This is the case of a hollow motor that drives a strain wave gear in a robot's elbow. Distances run back from the gear's rear face, angles anticlockwise from the x axis, seen from the gear.

- Gear: circular spline of 60 mm, flush at 0 and the only thing to centre on. Its screw heads stand to 3 mm. The gear case leaves a 64 mm bore round it, 4 mm deep, for a 1.5 mm O-ring.
- Shaft seal 17 × 23 × 3, behind the screw heads; ball bearing 26 × 5 with its rear face at 12.5 mm.
- Stator: 60 × 13 mm from 19.5 mm, with 6 mm of winding at each end. It is bonded.
- End plate: 60.056 mm spigot, face at 41.5 mm, three M2.5 on a 65 mm circle at 60°, 180° and 300°. It carries the shaft's rear bearing.
- The link's mounting face lies at 4.5 mm, with a 71 mm bore behind it. Six M4, the first at 30°, and a 3 mm dowel at 41° pass to the gear case on a 79 mm circle; two M2.5 there, at 101° and 281°, hold the motor before mounting.
- Still air; 0.6 Nm continuous. 20 a year.

The wave generator rides on this motor's shaft, so the bearing seat must run true to the spline. I turn the case from 6061-T6 and finish the 60 mm register and the front bearing's seat in one chucking, the seat with a back-boring bar through the 21.5 mm lip. The end plate holds the shaft's rear bearing, so the 60.06 mm bore for its spigot must run true as well: I turn the case round, dial it in on the front bearing's seat to 0.01 mm and finish that bore. Register and rear bore are push fits, turned to a gauge, with 0.004 mm of play. The case's own front spigot, round the register, has 0.2 mm in the gear case's 64 mm bore, so it presses the O-ring without centring anything.

The 4.5 mm flange is clamped between gear case and link. Two sunk M2.5 heads keep the motor on the gear until the M4 screws go in.

Aluminium carries the stator's heat outward. Three grooves, 7 mm wide and 3 mm deep, leave thin fins and a 2 mm wall over the stator. Behind them the case stays thick only at the three end-plate screws. A ring-shaped hollow round the bearing leaves a 3.5 mm front wall, and the flange is milled to lobes round its holes. Both save mass far out on the arm.

The model, in build123d:

```python
"""Housing 17. z runs forward, toward the gear, whose rear face lies at z = -40.5."""

from collections import namedtuple
from math import cos, dist, radians, sin
from types import SimpleNamespace
from build123d import *

def polar(radius, angle, z=0.0):
    return radius * cos(radians(angle)), radius * sin(radians(angle)), z


class Pattern(namedtuple("Pattern", "circle count start")):
    """Holes evenly spaced on a pitch circle."""

    @property
    def angles(self):
        return [self.start + k * 360 / self.count for k in range(self.count)]

    def at(self, z=0.0):
        return [polar(self.circle / 2, angle, z) for angle in self.angles]


Steps = namedtuple("Steps", "front outside inside")
Grooves = namedtuple("Grooves", "root front width count pitch", defaults=(1, 0))
Thread = namedtuple("Thread", "pitch clear bore head key")
METRIC = {2: Thread(0.4, 2.4, 4.4, 3.8, 1.5), 2.5: Thread(0.45, 2.9, 5, 4.5, 2), 3: Thread(0.5, 3.4, 6, 5.5, 2.5), 4: Thread(0.7, 4.5, 7.5, 7, 3),
          5: Thread(0.8, 5.5, 9.5, 8.5, 4), 6: Thread(1, 6.6, 11, 10, 5), 8: Thread(1.25, 9, 15, 13, 6), 12: Thread(1.75, 13, 20, 18, 8)}
RUN_OUT = 3                 # pitches that a blind hole is drilled past its thread
LEAD_IN = 0.5
SMALL_LEAD_IN = 0.3
REGISTER = 0.004
WIDE_PLAY = 0.1             # taken off the collar in the link's bore
FREE_PLAY = 0.2             # taken off a spigot that only presses an O-ring, and must not centre
BOND_GAP = 0.06
CLAMP_GAP = 0.2
RATIO, EFFICIENCY = 100, 0.7
CROSSED_WIDTH, SEAL_LIP = 8, 1
CASE_SPIGOT = 7
O_RING_DEPTH = 1.2
O_RING_WIDTH = 2
DISC_RIM = 3
DISC_SPIGOT = 1
GLAND, CASE_FLANGE, CASE_WALL = 4, 4.5, 3.5             # depth of the bore for the O-ring and the housing's spigot in the gear case; the housing's flange and wall
WINDING_GAP, MOTOR_WALL = 1, 2
PIN_SINK, PIN_SPARE = 0.2, 1          # a cup's pin lies so far under the screws' heads, and so far from the end of its hole
FLAT_DEPTH = 0.4
CAM_HUB = 5
TUBE_LIP = 1
BOARD_STANDOFF = 12
PLATE_THICK = 6
PLATE_PAD = 4
PCB = 1.6
ENCODER_GAP = 2
HOLDER_H = 12
LARGE_FRAME = dict(
    family="Large", outer=128, ring_length=37, hub_d=95, hub_face=1, hub_flange=10, hub_recess=(74, -10),
    hub_holes=Pattern(84, 6, 0), hub_thread=(5, 11.2), hub_run_out=RUN_OUT, spline_back=-57, split=-53.5, case_flange=101, collar=89,
    case_holes=Pattern(95, 6, 15), case_screw=(3, 10), case_sink=0,
    mount=-71, mount_holes=Pattern(117, 12, 15), mount_thread=10.5, mount_dowel=Pattern(117, 1, 0), body=88, mouth=76, full_stack=18, end_turns=7, fin_gaps=(-65, 10.5, 3, 12),
    bearing=(25, 37, 7), bearing_name="6805", shaft_seal=(32, 4), shaft_bore=20.5, shoulder=27, rotor_bore=36, nose=15,
    rear_spigot=3, rear_plate=6, rear_recess=(28, 12.5), rear_holes=Pattern(82, 3, 60), rear_screw=(3, 12), lead_radius=31,
    brake_holes=Pattern(49, 3, 0), head_standoff=28, tube_bore=13, tail_bearing=(15, 24, 5), tail_bearing_name="6802")
SMALL_FRAME = dict(
    family="Small", outer=87, ring_length=19, hub_d=71, hub_face=9, hub_recess=(46, -6),
    hub_holes=Pattern(62, 6, 30), hub_thread=(4, 7.6), hub_run_out=1.6, spline_back=-40.5, split=-40.5, case_flange=87, collar=71,
    case_holes=Pattern(79, 2, 101), case_screw=(2.5, 8), case_sink=2.6,
    mount=-45, mount_holes=Pattern(79, 6, 30), mount_thread=8.6, mount_dowel=Pattern(79, 1, 41), body=70, mouth=60, full_stack=13, end_turns=6, fin_gaps=(-48, 7, 3, 8.5),
    bearing=(17, 26, 5), bearing_name="6803", shaft_seal=(23, 3), shaft_bore=13, shoulder=19, rotor_bore=25, nose=11.5,
    rear_spigot=2, rear_plate=5, rear_recess=(21.5, 12.5), rear_holes=Pattern(65, 3, 60), rear_screw=(2.5, 10), lead_radius=26.5,
    brake_holes=Pattern(41, 3, 0), head_standoff=25, tube_bore=8, tail_bearing=(10, 19, 5), tail_bearing_name="6800")
LOBE = 8.6
LOBE_ROOT = 6.5
OVERCUT = 0.3


def module(**sizes):
    """The sizes of one joint module, with its stations along the axis."""
    s = SimpleNamespace(**sizes)
    s.tube = s.tail_bearing[0]
    s.hub_seal_back = s.seal_front - s.hub_seal[2]
    s.crossed_front = s.hub_seal_back - SEAL_LIP
    s.crossed_back = s.crossed_front - CROSSED_WIDTH
    s.ring_back = CLAMP_GAP - s.ring_length
    s.spigot_bore = s.crossed[1] - CASE_SPIGOT
    s.disc_front = s.crossed_back + DISC_SPIGOT
    s.hub_back = s.disc_front + CLAMP_GAP
    s.disc_back = s.crossed_back - DISC_RIM
    s.cup_front = s.spline_back + s.gear_length
    s.pin_end = s.cup_front - s.boss[1] + PIN_SINK
    s.pin_hole = s.pin_end + s.cup_pin[1] + PIN_SPARE - s.cup_front
    s.spline_front = s.spline_back + s.spline[1]
    s.spline_thread = s.spline_screw[1] - s.spline[1] + 0.5
    s.ledge = s.spline_front + s.spline_thread
    s.gland = s.spline[0] + 2 * O_RING_WIDTH
    s.cam_screw_z = s.nose - CAM_HUB / 2
    s.across_flats = s.bearing[0] - 1 - 2 * FLAT_DEPTH
    s.wall_front = s.spline_back - s.spline_screw[0] - 0.5
    s.shaft_seal_back = s.wall_front - s.shaft_seal[1]
    s.wall_back = s.shaft_seal_back - SEAL_LIP - s.bearing[2]
    s.lip_bore = s.shaft_seal[0] - 1.5
    s.stack_front = s.wall_back - WINDING_GAP - s.end_turns
    s.winding_back = s.stack_front - s.stack - s.end_turns
    s.housing_back = s.stack_front - s.full_stack - s.end_turns - WINDING_GAP - s.rear_spigot
    s.rear_bearing_back = s.housing_back + s.rear_spigot - s.bearing[2]
    s.flange_back = s.housing_back - s.rear_plate
    s.brake_back = s.flange_back - s.brake[1]
    s.plate_front = s.flange_back - s.head_standoff
    s.plate_back = s.plate_front - PLATE_THICK
    s.shaft_end = s.plate_front + PCB + ENCODER_GAP
    s.code_ring = s.plate_back - PCB - ENCODER_GAP
    s.board_front = s.plate_front - PLATE_PAD - BOARD_STANDOFF
    s.board_back = s.board_front - PCB
    s.tail = s.board_back - HOLDER_H
    s.tube_front = s.hub_recess[1] - TUBE_LIP
    s.tube_length = s.tube_front - s.tail
    s.o_ring = Grooves(s.crossed[1] - 2 * O_RING_DEPTH, s.crossed_back - 1.5, O_RING_WIDTH)
    s.fins = Grooves(s.stator + 2 * MOTOR_WALL, *s.fin_gaps)
    s.fins_back = s.fins.front - (s.fins.count - 1) * s.fins.pitch - s.fins.width
    s.rated = min(s.gear_torque, round(s.motor_torque * RATIO * EFFICIENCY))
    return s


LARGE = module(
    **LARGE_FRAME, output="Large", size=25, ring_holes=Pattern(117, 12, 15), ring_screw=(4, 25), ring_sink=20, seal_front=-5, hub_seal=(95, 103, 5), crossed=(90, 106),
    rim_holes=Pattern(82, 12, 15), rim_screw=(3, 10), disc_bore=70, wall_recess=(28.5, 16),
    spline=(85, 10), spline_holes=Pattern(75, 12, 0), spline_screw=(4, 16), gear_length=34,
    cup=63.5, boss=(40, 3), cup_bore=20, cup_holes=Pattern(30, 8, 0), cup_screw=(6, 16, "cap"), cup_pins=Pattern(34, 2, 22.5), cup_pin=(4, 10),
    stator=76, stack=18, rotor=50, brake=(56, 17), brake_screw=(3, 25), brake_torque=1.3, motor_torque=1.2, gear_torque=87, peak=200, speed=90)
MEDIUM = module(
    **SMALL_FRAME, output="Medium", size=17, ring_holes=Pattern(82, 6, 30), ring_screw=(3, 25), ring_sink=0, seal_front=-1, hub_seal=(65, 73, 4), crossed=(60, 76),
    rim_holes=Pattern(54, 12, 15), rim_screw=(3, 10), disc_bore=46, hub_flange=9.5, hub_relief=Grooves(54, 6, 9),
    ring_d=81, waist=71, case_bore=63, wall_recess=(22, 12),
    spline=(60, 6.5), spline_holes=Pattern(54, 12, 0), spline_screw=(3, 12), gear_length=26.5,
    cup=43.2, boss=(27.2, 3), cup_bore=10, cup_holes=Pattern(19, 6, 0), cup_screw=(5, 12, "cap"), cup_pins=Pattern(21.5, 2, 30), cup_pin=(3, 8),
    stator=60, stack=13, rotor=37, brake=(48, 14), brake_screw=(3, 20), brake_torque=0.6, motor_torque=0.6, gear_torque=31, peak=70, speed=120)
SMALL = module(
    **SMALL_FRAME, output="Small", size=14, ring_holes=Pattern(79, 6, 30), ring_screw=(3, 20), ring_sink=5, seal_front=0, hub_seal=(55, 63, 5), crossed=(50, 66),
    rim_holes=Pattern(43, 8, 0), rim_screw=(2.5, 10), disc_bore=32, hub_flange=6.5, hub_relief=Grooves(50, 6, 10),
    ring_d=72, waist=58, case_bore=53, wall_recess=(19.5, 8),
    spline=(50, 6), spline_holes=Pattern(44, 6, 0), spline_screw=(3, 12), gear_length=23.5,
    cup=35.6, boss=(23, 2.4), cup_bore=11, cup_holes=Pattern(17, 6, 0), cup_screw=(4, 12, "slim"), cup_pins=Pattern(18.5, 2, 30), cup_pin=(3, 8),
    stator=50, stack=8, rotor=31, brake=(48, 12), brake_screw=(3, 18), brake_torque=0.35, motor_torque=0.27, gear_torque=10, peak=36, speed=180)
DOWEL_D = 3
DOWN = (Align.CENTER, Align.CENTER, Align.MAX)
FLIP = Rot(0, 180, 0)


def outlines(steps, lead_in=LEAD_IN, least=SMALL_LEAD_IN):
    """Outside and inside of a turned piece as (radius, z) from front to back, each open edge chamfered."""
    sides = []
    for rows in (steps.outside, steps.inside):
        starts = [steps.front] + [z for _, z in rows]
        sides.append([p for (d, end), start in zip(rows, starts) for p in ((d / 2, start), (d / 2, end))])
    loop, broken = sides[0] + sides[1][::-1], ([], [])
    corners = [(loop[k - 1], b, loop[(k + 1) % len(loop)]) for k, b in enumerate(loop)]
    convex = {b for a, b, c in corners if (b[0] - a[0]) * (c[1] - b[1]) < (b[1] - a[1]) * (c[0] - b[0])}
    for k, (a, b, c) in enumerate(corners):
        size = min(lead_in, max(least, round(0.3 * min(dist(a, b), dist(b, c)), 1)))
        fits = size and b in convex and all(dist(b, p) > size * (1 + (p in convex)) + 0.09 for p in (a, c))
        ends = [tuple(v + (w - v) * size / dist(b, p) for v, w in zip(b, p)) for p in (a, c)]
        broken[k >= len(sides[0])].extend(ends if fits else [b])
    return broken[0], broken[1][::-1]


def half_section(points):
    with BuildSketch(Plane.XZ) as section:
        with BuildLine():
            Polyline(*points, close=True)
        make_face()
    return section.sketch


def turn(steps, lead_in=LEAD_IN):
    outside, inside = outlines(steps, lead_in)
    revolve(half_section(outside + inside[::-1]), Axis.Z)


def groove(grooves, open_to):
    for k in range(grooves.count):
        front = grooves.front - k * grooves.pitch
        corners = [(grooves.root / 2, front), (open_to / 2, front), (open_to / 2, front - grooves.width), (grooves.root / 2, front - grooves.width)]
        revolve(half_section(corners), Axis.Z, mode=Mode.SUBTRACT)


def from_back(points):
    return [Pos(*p) * FLIP for p in points]


def drill(places, d, depth):
    with Locations(*places):
        Cylinder(d / 2, depth, align=DOWN, mode=Mode.SUBTRACT)


def tap_blind(places, size, depth, run_out=RUN_OUT):
    drill(places, size, depth)
    drill(places, size - METRIC[size].pitch, depth + run_out * METRIC[size].pitch)


def counterbore(places, size, sink, depth):
    drill(places, METRIC[size].clear, depth)
    drill(places, METRIC[size].bore, sink)


def ring_recess(radius, width, low, high):
    groove(Grooves(2 * radius - width, high, high - low), 2 * radius + width)


def lobed(d, beside=(), screws=SMALL.mount_holes):
    """A circle with a rib out to each screw; beside: the angles of further holes, which widen a rib."""
    reach = screws.circle / 2
    with BuildSketch() as outline:
        Circle(d / 2 + LOBE_ROOT)
        with Locations(*[Rot(0, 0, angle) * Pos(reach / 2, 0) for angle in (*screws.angles, *beside)]):
            SlotCenterToCenter(reach, LOBE + 2 * LOBE_ROOT)
        offset(amount=-LOBE_ROOT)
    return outline.sketch


WIDE_LOBES = (*SMALL.case_holes.angles, *SMALL.mount_dowel.angles)


def cut_lobes(outline, low, high):
    with BuildSketch(Plane.XY.offset(low)) as scrap:
        Circle(SMALL.outer)
        add(outline, mode=Mode.SUBTRACT)
    extrude(scrap.sketch, amount=high - low, mode=Mode.SUBTRACT)


def thread_depth(screw, clamped):
    return round(screw[1] - clamped + 1.6 * METRIC[screw[0]].pitch, 1)


def housing_steps(s):
    stator_seat = [(s.stator + BOND_GAP, s.winding_back)] if s.stator < s.mouth else []
    return Steps(s.split + GLAND - O_RING_DEPTH,
                 [(s.gland - FREE_PLAY, s.split), (s.case_flange, s.split - CASE_FLANGE), (s.collar - WIDE_PLAY, s.fins.front - 1), (s.body, s.housing_back)],
                 [(s.spline[0] + REGISTER, s.wall_front), (s.shaft_seal[0], s.shaft_seal_back), (s.lip_bore, s.shaft_seal_back - SEAL_LIP),
                  (s.bearing[1], s.wall_back), (s.stator - 2, s.stack_front), *stator_seat, (s.mouth + BOND_GAP, s.housing_back)])


def housing_end(s):
    """Behind the fins the wall is thick only at the rear flange's screws; the cutter stays clear of the fins' root."""
    return lobed(s.mouth + 2 * (MOTOR_WALL + OVERCUT), screws=s.rear_holes)


s = MEDIUM

with BuildPart() as part:
    turn(housing_steps(s), SMALL_LEAD_IN)
    groove(s.fins, s.outer)
    ring_recess(*s.wall_recess, s.wall_back, s.wall_front - CASE_WALL)
    cut_lobes(housing_end(s), s.housing_back, s.fins_back)
    if s is LARGE:
        drill(s.case_holes.at(s.split), METRIC[s.case_screw[0]].clear, CASE_FLANGE)
    else:
        cut_lobes(lobed(s.waist, WIDE_LOBES), s.mount - OVERCUT, s.split)
        counterbore(from_back(s.case_holes.at(s.mount)), s.case_screw[0], s.case_sink, CASE_FLANGE)
        drill(s.mount_holes.at(s.split), METRIC[4].clear, CASE_FLANGE)
        drill(s.mount_dowel.at(s.split), DOWEL_D + FREE_PLAY, CASE_FLANGE)
    tap_blind(from_back(s.rear_holes.at(s.housing_back)), s.rear_screw[0], thread_depth(s.rear_screw, s.rear_plate))

result = part.part
```
